**Straight middle of a robot's upper arm, between two aluminium castings**

- The castings' shoulders are 462 mm apart. Each has a spigot of 151.94 mm diameter, 36 mm long, with eight M5 threads 18 mm from its shoulder, evenly spaced. The two castings' threads lie in line along the arm.
- Outside, the casting at the shoulder joint is 168 mm across, the one at the elbow 160 mm. The arm should look continuous.
- A 30 mm wide clamp band is centred 18 mm from each end, on the same diameter as the casting there. It lies over the screws.
- Three cables, up to 5 mm thick, run through.
- Bending up to 800 N m in work and 1,150 at peak; torsion about 150 N m. Stiffness matters, since any bend shifts the load.
- Dust and an occasional hose-down.
- Yearly need: 200.

Stiffness, not strength, sizes this part. With a 150 mm bore and about 164 mm outside, 800 N m bends it by some 0.5 mrad over its length. At the thinnest ring, 160 over 152 mm, even 1,150 N m gives only about 15 MPa before the screw holes are counted.

It is turned from 6061 tube, which needs no casting tool. The outside tapers from 168 to 160 mm to meet both castings. At each end a straight land of 38 mm gives the clamp band a true cylinder, since the band reaches 33 mm in.

Inside, each end is bored to 152 mm over 37 mm, 1 mm deeper than the spigot, so the tube seats on the casting's shoulder. The small gap round the spigot takes adhesive.

Eight holes at each end are countersunk to 12 mm, so that the M5 heads lie under the band. The countersinks are 3.25 mm deep in a wall that is 4 mm at the elbow's end. A jig places the holes.

CAD program (CadQuery, mm):

```python
"""Upper tube. Slightly tapered, with a straight land for a band at each end."""

import math
import cadquery as cq

UPPER_ARM = 900
LEAD_IN = 0.5
SPIGOT_R, SPIGOT_LENGTH, SPIGOT_SCREW, SPIGOT_COUNT, SPIGOT_AT = 76, 36, 5, 8, 18
ROOT_LIMB, ROOT_END = 84, 280
ELBOW_LIMB, ELBOW_END = 80, 158
TUBE_LAND = 38
UPPER_BORE = 150
UPPER_TUBE = UPPER_ARM - ROOT_END - ELBOW_END
CLEAR = 5.5


def tube_holes(tube, r, depth):
    """Countersunk under a band."""
    for k in range(SPIGOT_COUNT):
        angle = math.radians((180 + 360 * k) / SPIGOT_COUNT)
        x, y = math.cos(angle), math.sin(angle)
        face = cq.Plane(origin=(r * x, r * y, -depth), xDir=(0, 0, 1), normal=(x, y, 0))
        tube = (
            tube.copyWorkplane(cq.Workplane(face))
            .pushPoints([(0, 0)])
            .cskHole(CLEAR, 2.24 * SPIGOT_SCREW + 0.8, 90, depth=r - SPIGOT_R + 1)
        )
    return tube


end = UPPER_TUBE
outline = [
    (ROOT_LIMB, -end),
    (ROOT_LIMB, TUBE_LAND - end),
    (ELBOW_LIMB, -TUBE_LAND),
    (ELBOW_LIMB, 0),
    (SPIGOT_R, 0),
    (SPIGOT_R, -SPIGOT_LENGTH - 1),
    (UPPER_BORE / 2, -SPIGOT_LENGTH - 1),
    (UPPER_BORE / 2, SPIGOT_LENGTH + 1 - end),
    (SPIGOT_R, SPIGOT_LENGTH + 1 - end),
    (SPIGOT_R, -end),
]

tube = (
    cq.Workplane("XZ")
    .polyline(outline)
    .close()
    .revolve(360, (0, 0, 0), (0, 1, 0))
    .faces("<Z or >Z")
    .edges()
    .chamfer(LEAD_IN)
)
tube = tube_holes(tube, ELBOW_LIMB, SPIGOT_AT)
result = tube_holes(tube, ROOT_LIMB, end - SPIGOT_AT)
```
